This part keeps a toy robot's arm in the body and limits its swing. It sits inside the body on the end of the arm's peg and turns with the arm.

- Peg: 8 mm across. Two opposite dogs on its end, each 90 degrees wide and 1.65 high, reach a radius of 3.95. A 2.3 mm screw goes into the arm through the middle.
- A greased rubber ring, 8 mm inside and 11 outside, is squeezed between this part and the body's wall.
- Stops: the ends of two body ribs, 6 mm before and behind the shoulder axis and 9.6 mm below it, each 1.3 high.
- Swing: 45 degrees in all, with 0.34 N m against either stop.
- Needed: 200,000 a year.

At 9.6 mm from the axis, 0.34 N m is 35 N on a stop. A lug that hangs 11.5 mm down at mid-swing still reaches 10 mm below the axis at a stop. There it covers the upper 1 mm of the rib's end, not all 1.3. Over 1 x 2.3 mm, 35 N is about 15 MPa, well below the yield of acetal, about 65, and of the body's ABS, about 40. Its sides lean 22.5 degrees each way, half the swing, so at either end a side stands upright and meets the rib's end squarely, not on a corner.

Torque comes in through the dogs and not through the screw's friction. Their pockets are 94 degrees wide and 1.8 mm deep, which leaves 1.1 mm of the 2.9 mm disc under the screw's head.

The disc is 11.4 mm across, just more than the rubber ring, so it supports the whole cord.

Acetal is tough and slides well on greased rubber. At 200,000 a year it is injection moulded, with the gate at the lug's tip, which touches nothing.

CAD program (build123d, mm):

```python
"""Shoulder flange. Dogged to the arm's peg; its lug hangs between two ribs of the torso and meets their ends square."""

from math import atan2, cos, radians, sin, tan
from build123d import *

CLEAR = 2.5
ARM_LOW, ARM_HIGH = -29, 16  # the upper arm at its stops, in degrees above level
PEG_D, DOG_H, FLANGE_D, FLANGE_T, LUG_R, ARM_STOP = 8, 1.8, 11.4, 2.9, 11.5, 6


def toward(start, length, angle):
    return start[0] + length * cos(radians(angle)), start[1] + length * sin(radians(angle))


def slope(angle):
    return tan(radians(angle))


CUT = Mode.SUBTRACT
UP = (Align.CENTER, Align.CENTER, Align.MIN)


def outline(corners, inset=0):
    """A face through anticlockwise corners (x, y, radius), its sides moved in by inset."""
    spots, runs = [Vector(x, y) for x, y, _ in corners], []
    for k, (spot, (_, _, radius)) in enumerate(zip(spots, corners)):
        a, b = (spot - spots[k - 1]).normalized(), (spots[(k + 1) % len(spots)] - spot).normalized()
        left = Vector(-a.Y - b.Y, a.X + b.X) / (1 + a.dot(b))
        turn = atan2(a.cross(b).Z, a.dot(b))
        way = 1 if turn > 0 else -1
        spot, radius = spot + left * inset, radius and radius - way * inset
        leg = radius * tan(abs(turn) / 2)
        runs.append([spot - a * leg, spot + (left - left.normalized()) * radius * way, spot + b * leg] if radius > 0.05 else [spot])
    edges = []
    for before, run in zip(runs[-1:] + runs, runs):
        edges.append(Edge.make_line(before[-1], run[0]))
        if len(run) > 1:
            edges.append(Edge.make_three_point_arc(*run))
    return Face(Wire(edges))


def polygon(*points):
    """A face through points (x, y) or (x, y, radius)."""
    return outline([(*point, 0)[:3] for point in points])


def sector(inner, outer, middle, angle, start, end, draft=0):
    """A lug between two radii about z, wider toward start."""
    grow = (end - start) * slope(draft)
    return Solid.revolve(Plane.XZ.location * polygon((inner - grow, start), (outer + grow, start), (outer, end), (inner, end)), angle, Axis.Z).rotate(Axis.Z, middle - angle / 2)


half = (ARM_HIGH - ARM_LOW) / 2
root, tip = toward((0, 0), ARM_STOP, -half), ARM_STOP / cos(radians(half)) - LUG_R * slope(half)
with BuildPart() as flange:
    Cylinder(FLANGE_D / 2, FLANGE_T, align=UP)
    extrude(polygon((-tip, -LUG_R), (tip, -LUG_R), root, (0, 2), (-root[0], root[1])), FLANGE_T - 0.6)
    for turn in (0, 180):
        add(sector(0.9, PEG_D / 2 + 0.1, turn, 94, -1, DOG_H), mode=CUT)
    Hole(CLEAR / 2)

result = flange.part
```
